On the tail of a motor shaft we need a small gear that also carries the magnet for the shaft's angle sensor. It drives a second sensor wheel and transmits no load beyond that wheel's bearing drag.

Heights are from the face of the sensor chip, which lies on the shaft's axis.
- Magnet: 5 mm across, 1.5 mm thick, near face at 0.9 mm.
- Shaft: 3.99 mm, with a flat 1.5 mm off the axis. It ends at 3.2 mm; a circlip sits at 6.4 mm.
- Housing web: from 4.6 mm up, with a 10 mm opening round the shaft.
- Wheel: PBT, 18 teeth, module 0.5, 20°, its axis 10 mm away, teeth from 0.9 to 3.5 mm. Total backlash is to be 0.2 mm, half of it ours.

It runs dry at up to 3,870 rpm and 100 °C, and must never slip on the shaft. Quantity: 20,000 a year.

With no real load, the gear can be moulded complete with its pocket and socket. PA6-GF30 stands the heat, and it is a different plastic from the wheel's PBT, which suits teeth that run dry.

A 10 mm centre distance at module 0.5 leaves 22 teeth. They are 2.6 mm wide to match the wheel and thinned by 0.1 mm, our half of the backlash.

The magnet is glued into a 5.12 mm pocket, flush with the lower face. Above it 0.8 mm of plastic separates it from the shaft's end. A hub of 6.6 mm reaches up through the opening in the web and stops 0.5 mm short of the circlip. That gives the shaft a socket 2.7 mm deep. The socket repeats the shaft's flat with 0.06 mm of room for glue, so the gear can't turn past the flat even if the glue lets go.

The model, in CadQuery:

```python
"""Encoder pinion. It stands on z = 0, its lower face, which is 0.9 mm above the sensor chip's face.

SHAFT_Z, SENSE_Z and PINION_TOP count from the actuator's rear face, 5.9 mm below the chip's face.
"""

import math
import cadquery as cq

EDGE = 0.2                  # fillet in the pocket's inner corner
LEAD_IN = 0.3               # chamfers at the mouths of pocket and socket
ROTOR_BORE = 4
PRESSURE = 20
SHAFT_Z = 9.1
SHAFT_FLAT = 1.5
SENSE_MODULE = 0.5
PINION_TEETH = 22
SENSE_BACKLASH = 0.2
SENSE_Z, SENSE_W = 6.8, 2.6
PINION_MAGNET = (5, 1.5)
PINION_HUB_D = 6.6
PINION_TOP = 11.8
MOULD_PLAY = 0.12


def polar(radius, angle):
    return radius * math.cos(math.radians(angle)), radius * math.sin(math.radians(angle))


def lean(height, angle):
    return height * math.tan(math.radians(angle))


def round_piece(*corners):
    """A round piece, from the corners (r, z) of its half section."""
    return cq.Workplane("XZ").polyline(corners).close().revolve(360, (0, 0, 0), (0, 1, 0))


def gear(module, teeth, z, shift=0, thin=0, tip=1, root=1.25):
    """Involute teeth, the first on +x, thinned by their share of the backlash."""
    pitch_r, alpha = module * teeth / 2, math.radians(PRESSURE)
    base_r, tip_r, root_r = pitch_r * math.cos(alpha), pitch_r + module * (shift + tip), pitch_r + module * (shift - root)
    foot_r = root_r + module * (root - 1) if root > 1 else root_r
    half = (module * (math.pi / 2 + 2 * shift * math.tan(alpha)) - thin) / (2 * pitch_r) + math.tan(alpha) - alpha
    roll0, roll1 = (math.sqrt(max((r / base_r) ** 2 - 1, 0)) for r in (foot_r, tip_r))
    rolls = [roll0 + (roll1 - roll0) * math.sqrt(k / 4) for k in range(5)]
    flank = [(base_r * math.hypot(1, t), math.degrees(half - t + math.atan(t))) for t in rolls]
    flank[0] = (foot_r, flank[0][1])
    step = 360 / teeth
    outline = cq.Workplane("XY", origin=(0, 0, z)).moveTo(*polar(foot_r, -flank[0][1]))
    for at in (k * step for k in range(teeth)):
        outline = (
            outline
            .spline([polar(r, at - a) for r, a in flank[1:]], includeCurrent=True)
            .threePointArc(polar(tip_r, at), polar(tip_r, at + flank[-1][1]))
            .spline([polar(r, at + a) for r, a in reversed(flank[:-1])], includeCurrent=True)
            .threePointArc(polar(root_r, at + step / 2), polar(foot_r, at + step - flank[0][1]))
        )
    return outline.close()


def flatted(d, flat, z):
    """A round outline with a flat on +x."""
    y = math.sqrt((d / 2) ** 2 - flat ** 2)
    return (
        cq.Workplane("XY", origin=(0, 0, z))
        .moveTo(flat, -y)
        .lineTo(flat, y)
        .threePointArc((-d / 2, 0), (flat, -y))
        .close()
    )


def magnet_pocket(d, height):
    r = (d + MOULD_PLAY) / 2
    pocket = round_piece((0, 0), (r + LEAD_IN, 0), (r, LEAD_IN), (r, height), (0, height))
    return pocket.faces(">Z").edges().fillet(EDGE)


hub, top = PINION_HUB_D / 2, PINION_TOP - SENSE_Z
hub_body = (
    round_piece((0, 0), (hub + 1, 0), (hub + 1, SENSE_W), (hub, SENSE_W), (hub - lean(top - SENSE_W, 1), top), (0, top))
    .edges(cq.selectors.RadiusNthSelector(1))  # the hub's foot
    .fillet(0.5)
)
socket = flatted(ROTOR_BORE + MOULD_PLAY, SHAFT_FLAT + MOULD_PLAY / 2, SHAFT_Z - SENSE_Z).extrude(PINION_TOP - SHAFT_Z)

pinion = (
    gear(SENSE_MODULE, PINION_TEETH, 0, thin=SENSE_BACKLASH / 2)
    .extrude(SENSE_W)
    .union(hub_body)
    .cut(socket)
)
pinion = (
    pinion.faces(">Z")
    .wires(cq.selectors.LengthNthSelector(0))
    .edges()
    .chamfer(LEAD_IN)
    .cut(magnet_pocket(*PINION_MAGNET))
)

result = pinion
```
